Pressing a mower's stop button must take two magnets away from two Hall switches. This piece joins the button's two stems inside the lid and carries the magnets. Datum: midway between the stems, level with their lower ends, button up.

- Stems: 7.9 mm across, 20 mm to the left and right, each with a pilot hole in its end, 3.3 mm at the mouth and narrowing upward.
- They slide in sleeves 14 mm across, whose ends lie at the same level. The yoke meets them as the button's upper stop.
- Springs pull it up against them with 14 N. The button travels 4 mm down.
- Magnets: 6 mm across, 3 mm thick, 16 mm forward and 8 mm to each side. Their upper faces stand at 8.4 mm.
- The switches' circuit board lies at 10 mm.
- Dry, indoors of the seal. 20,000 a year.

A flat plate, 30 x 54 x 3 mm, spans both stems. Its top face lies against the sleeves' ends, so it is the stop itself and needs no further feature. Two screws go up through 4.5 mm holes into the stems.

The magnets stand on two posts, 10 mm across at the top. Each has a pocket 2 mm deep, so the 3 mm magnet stands 1 mm proud and its face comes 1.6 mm under the board. It is glued in. The posts are cored from below, which leaves a 2 mm floor under the magnet and avoids a thick lump of plastic.

The load is only the springs' 14 N, so ASA is strong enough. Everything opens up or down, and a simple two-part injection mould makes it.

The model, in FreeCAD:

```python
"""Stop yoke. Joins the cap's stems inside the lid. It holds a magnet under each Hall switch of the panel board, and takes it away when the cap is pressed.

X points forward and Z up. The datum, midway between the stems' lower ends, lies at (STOP_X, 0, SLEEVE_Z), which is (-28, 0, 216)."""

import math
import FreeCAD as App
import Part
from FreeCAD import Vector

DRAFT = 1
SIDES = (1, -1)  # left, right
CLEAR4 = 4.5
WALL = 3
STOP_X = -28
STEM_Y = 20
SLEEVE_Z = 216
STOP_MAGNET = (-12, 8)
STOP_MAGNET_Z = 221.4


def both(points):
    return [(p[0], side * p[1], *p[2:]) for p in points for side in SIDES]


def slope(degrees):
    return math.tan(math.radians(degrees))


def rect(x0, x1, y0, y1, r, z):
    """The outline of a rectangle with rounded corners, at height z."""
    corners = [(x1 - r, y0 + r, 270), (x1 - r, y1 - r, 0), (x0 + r, y1 - r, 90), (x0 + r, y0 + r, 180)]
    arcs = [Part.makeCircle(r, Vector(x, y, z), Vector(0, 0, 1), a, a + 90) for x, y, a in corners]
    edges = []
    for arc, following in zip(arcs, arcs[1:] + arcs[:1]):
        start = arc.valueAt(arc.LastParameter)
        end = following.valueAt(following.FirstParameter)
        edges += [arc, Part.makeLine(start, end)]
    return Part.Wire(edges)


def drafted(x0, x1, y0, y1, r, z0, z1, draft=DRAFT):
    """The rounded rectangle extruded from z0 to z1, narrowing by the draft."""
    d = abs(z1 - z0) * slope(draft)
    return Part.makeLoft([rect(x0, x1, y0, y1, r, z0), rect(x0 + d, x1 - d, y0 + d, y1 - d, r - d, z1)], True, True)


def cones(points, d, z0, z1, draft=DRAFT):
    """Round posts from z0 to z1, d across at z1 and thicker toward z0 by the draft."""
    h, axis = abs(z1 - z0), Vector(0, 0, 1 if z1 > z0 else -1)
    if draft:
        return [Part.makeCone(d / 2 + h * slope(draft), d / 2, h, Vector(p[0], p[1], z0), axis) for p in points]
    return [Part.makeCylinder(d / 2, h, Vector(p[0], p[1], z0), axis) for p in points]


magnets, under = both([STOP_MAGNET]), SLEEVE_Z - WALL
yoke = drafted(STOP_X - 7, STOP_MAGNET[0] + 7, -STEM_Y - 7, STEM_Y + 7, 5, SLEEVE_Z, under)
yoke = yoke.multiFuse(cones(magnets, 10, SLEEVE_Z, STOP_MAGNET_Z + 2)).removeSplitter()
holes = cones(magnets, 6.1, STOP_MAGNET_Z + 2, STOP_MAGNET_Z)
holes += cones(magnets, 5, under, STOP_MAGNET_Z - 2)
holes += cones(both([(STOP_X, STEM_Y)]), CLEAR4, under, SLEEVE_Z, 0)
for hole in holes:
    yoke = yoke.cut(hole)

result = yoke
Part.show(result)
```
